Each of the lift's two toothed belts turns round an idler pulley at its lower end. We need the piece that keeps this pulley from wandering along its pin toward the plate that carries the pin.

Take the plate's flat inner face as zero. A fixed steel pin, 20 mm in diameter, stands square on it. The pulley is 38 mm wide and runs on its own ball bearings; its near side belongs at 18.5 mm. Beyond the pulley, the pin's head is 28 mm across and starts at 56.7 mm. Leave about 0.1 mm of play at your end, so that the bearings aren't pinched.

The pin takes the belt's pull. For the sideways load, assume 880 N, which is the whole rated pull of one belt and well on the safe side. The piece is slipped on before the plate is screwed to the pin. The machine stands in a cleanroom. We build ten a year with two belts each, so 20 pieces.

The length does the work here. The pulley's side belongs 18.5 mm from the plate, and 0.1 mm must stay free, so the ring is 18.4 mm long. With the gap at the pin's head, the play is 56.7 − 38 − 18.4 = 0.3 mm; a ring longer by more than that would load the bearings sideways.

The bore is 20.5 mm on a 20 mm pin. The ring slides on by hand and leaves the belt's pull to the pin. Its outside is 28 mm, the same as the pin's head, so the pulley is held out to the same diameter at both ends.

That leaves a 3.75 mm wall and an end face of π/4 × (28² − 20.5²) = 286 mm². Even 880 N sideways gives only 880 / 286 = 3 MPa, so aluminium is ample.

A plain ring is a short turning job: face, bore and part off from 6061 bar. Twenty a year need no special tool. Anodising gives the bare aluminium a hard, clean surface for the cleanroom.

CAD program (OpenSCAD, mm):

```openscad
// Idler spacer.

$fn = 96;

PROFILE = 45;  // slotted aluminium, 45 x 45 and 45 x 90
HALF = PROFILE / 2;
POST_X = 500;
POST_IN = POST_X - HALF;
FLAT_THICK = 20;
UPRIGHT_OUT = POST_IN - FLAT_THICK;
BELT_X = 420;
SHAFT_D = 20;
PULLEY_WIDTH = 38;
IDLER_COLLAR = 28;
IDLER_SPACER_BORE = SHAFT_D + 0.5;

bore = IDLER_SPACER_BORE;
diameter = IDLER_COLLAR;
width = UPRIGHT_OUT - BELT_X - PULLEY_WIDTH / 2 - 0.1;

linear_extrude(width)
    difference() {
        circle(d = diameter);
        circle(d = bore);
    }
```
